- One sheet of a servo motor's stator. Twelve equal teeth form the ring, and 37 sheets make a tooth 18.5 mm long.
- Datum: the shaft axis.
- Inside turns a ten-pole rotor, 33.2 mm in diameter; the running gap should be 0.4 mm.
- Outside is an aluminium frame bored to 56.00 mm, which must grip the ring.
- Each tooth carries a coil of 86 turns, 0.411 mm over the enamel, on 0.6 mm of insulation. It is wound before the teeth are joined and needs about 15 mm² on each side.
- Neighbouring teeth must line up with each other by themselves.
- Field frequency is 250 Hz at rated speed and 500 Hz at top speed.
- 44.4 million sheets a year.

At 500 Hz solid iron would overheat, so the tooth is built from 0.5 mm coated electrical steel, blanked at high speed and bonded into stacks in the die.

Each sheet covers 30° of the ring. The bore is 34 mm, for the 0.4 mm gap. The outside is drawn to 56.09 mm, so the frame shrinks on with 0.09 mm of grip.

The tooth is 4.2 mm wide, which leaves the coil its window. Its flux splits both ways into the yoke, so each path needs at least 2.1 mm; the yoke has about 2.8 mm at the joint. The shoe is 7.4 mm wide and leaves about 1.5 mm between neighbours at the bore.

A round tongue of 0.6 mm radius on one flank fits a groove 0.01 mm larger on the other. The teeth slide together endways and locate each other.

CAD program (CadQuery, mm):

```python
"""Tooth lamination."""

import math
import cadquery as cq

STATOR_D = 56  # the frame's bore
SLOTS = 12
LAM_T = 0.5
BORE_D, SHRINK_FIT = 34, 0.09
TOOTH_W, SHOE_W, SHOE_X, YOKE_X = 4.2, 7.4, 17.8, 24.4  # _X: distance out along the tooth
TONGUE_R, TONGUE_X, LAM_R = 0.6, 26.6, 0.25  # TONGUE_X: distance from the axis, along the flank


def polar(r, degrees):
    return r * math.cos(math.radians(degrees)), r * math.sin(math.radians(degrees))


HALF_SLOT = 180 / SLOTS
BORE_R = BORE_D / 2
OUTER_R = (STATOR_D + SHRINK_FIT) / 2

# one slot pitch of the stator ring
sector = (
    cq.Workplane("XY")
    .moveTo(*polar(BORE_R, -HALF_SLOT))
    .lineTo(*polar(OUTER_R, -HALF_SLOT))
    .threePointArc((OUTER_R, 0), polar(OUTER_R, HALF_SLOT))
    .lineTo(*polar(BORE_R, HALF_SLOT))
    .threePointArc((BORE_R, 0), polar(BORE_R, -HALF_SLOT))
    .close()
    .extrude(LAM_T)
)

# yoke, tooth and shoe
tooth = (
    cq.Workplane("XY")
    .moveTo(YOKE_X + STATOR_D / 2, 0)
    .rect(STATOR_D, STATOR_D)
    .extrude(LAM_T)
    .moveTo(0, 0)
    .rect(2 * YOKE_X, TOOTH_W)
    .extrude(LAM_T)
    .moveTo(0, 0)
    .rect(2 * SHOE_X, SHOE_W)
    .extrude(LAM_T)
)

tongue = cq.Workplane("XY").moveTo(*polar(TONGUE_X, -HALF_SLOT)).circle(TONGUE_R).extrude(LAM_T)
groove = cq.Workplane("XY").moveTo(*polar(TONGUE_X, HALF_SLOT)).circle(TONGUE_R + 0.01).extrude(LAM_T)

lamination = (
    sector.intersect(tooth, clean=True)
    .edges("|Z")
    .filter(lambda e: e.Center().x < SHOE_X + 0.01 and abs(e.Center().y) > SHOE_W / 2 - 0.01)
    .fillet(LAM_R)
    .union(tongue)
    .cut(groove)
)

result = lamination
```
